The pinion shafts that charge a breaker's springs run in dry bushes. The side plates are thinner than these bushes, so each bush needs a carrier.

**Interfaces**
- Plate 5 mm thick with a 20 mm bore, chamfered 0.3 mm at each mouth.
- Wrapped bush, 15 x 17 x 8 mm, pressed into the carrier.
- Inside, the shaft's shoulder runs 0.2 mm from the plate's inner face.
- Outside, a hub on the shaft begins 4.2 mm from the plate's outer face. The carrier is its end stop.
- At one place a spring coil of 27.6 mm inside diameter surrounds the carrier outside the plate.

**Load:** up to 1.4 kN radially while charging: 0.9 kN from the pinion's teeth and 0.5 kN from a gear outside the plate. Slow turning, indoor air, -25 to +40 °C.

**Quantity:** 4,500 a year, three per mechanism.

The sleeve is a small turned ring, made in thousands and lightly stressed, so free-cutting steel 11SMnPb30 suits it. It is nickel-plated.

It is 9 mm long, which holds the 8 mm bush with 0.5 mm to spare at each end. Of this, 5 mm sits in the plate, 0.03 mm oversize for a press fit. The other 4 mm form a flange 23 mm across on the outside. Its face stops the hub with 0.2 mm play, and the hub's push only seats the flange on the plate. The 23 mm also fits inside the spring coil, with 2.3 mm all round at rest.

The inner end lies flush with the plate, so it serves as a stop for the shaft's shoulder.

The wall in the plate is only 1.5 mm, and pressing squeezes the bore. The 17 mm bore is therefore honed after the sleeve is in. Between the chamfers of the plate's bore the load gives 1,400 N / (20 x 4.4 mm²) = 16 MPa.

The model, in FreeCAD:

```python
"""Pinion sleeve."""

import FreeCAD as App
import Part
from FreeCAD import Vector

PRESS = 0.03  # on a pressed seat
EDGE = 0.3  # chamfers at a bore's mouth or a plate's edge
PINION_BUSH = (15, 17, 8, 0.6)  # the wrapped bush: bore, outside diameter, length and chamfer
PLATE_T = 5
BUSH_D, BUSH_FLANGE = 20, (23, 4)

bore_r = PINION_BUSH[1] / 2
seat_r = (BUSH_D + PRESS) / 2
flange_r = BUSH_FLANGE[0] / 2
length = PLATE_T + BUSH_FLANGE[1]

# Half the section of a turned piece on the x axis
section = Part.makePolygon([
    Vector(EDGE, bore_r, 0),
    Vector(0, bore_r + EDGE, 0),
    Vector(0, seat_r - EDGE, 0),
    Vector(EDGE, seat_r, 0),
    Vector(PLATE_T, seat_r, 0),
    Vector(PLATE_T, flange_r, 0),
    Vector(length - EDGE, flange_r, 0),
    Vector(length, flange_r - EDGE, 0),
    Vector(length, bore_r + EDGE, 0),
    Vector(length - EDGE, bore_r, 0),
    Vector(EDGE, bore_r, 0),
])

sleeve = Part.Face(section).revolve(Vector(0, 0, 0), Vector(1, 0, 0), 360)

result = sleeve
Part.show(result)
```
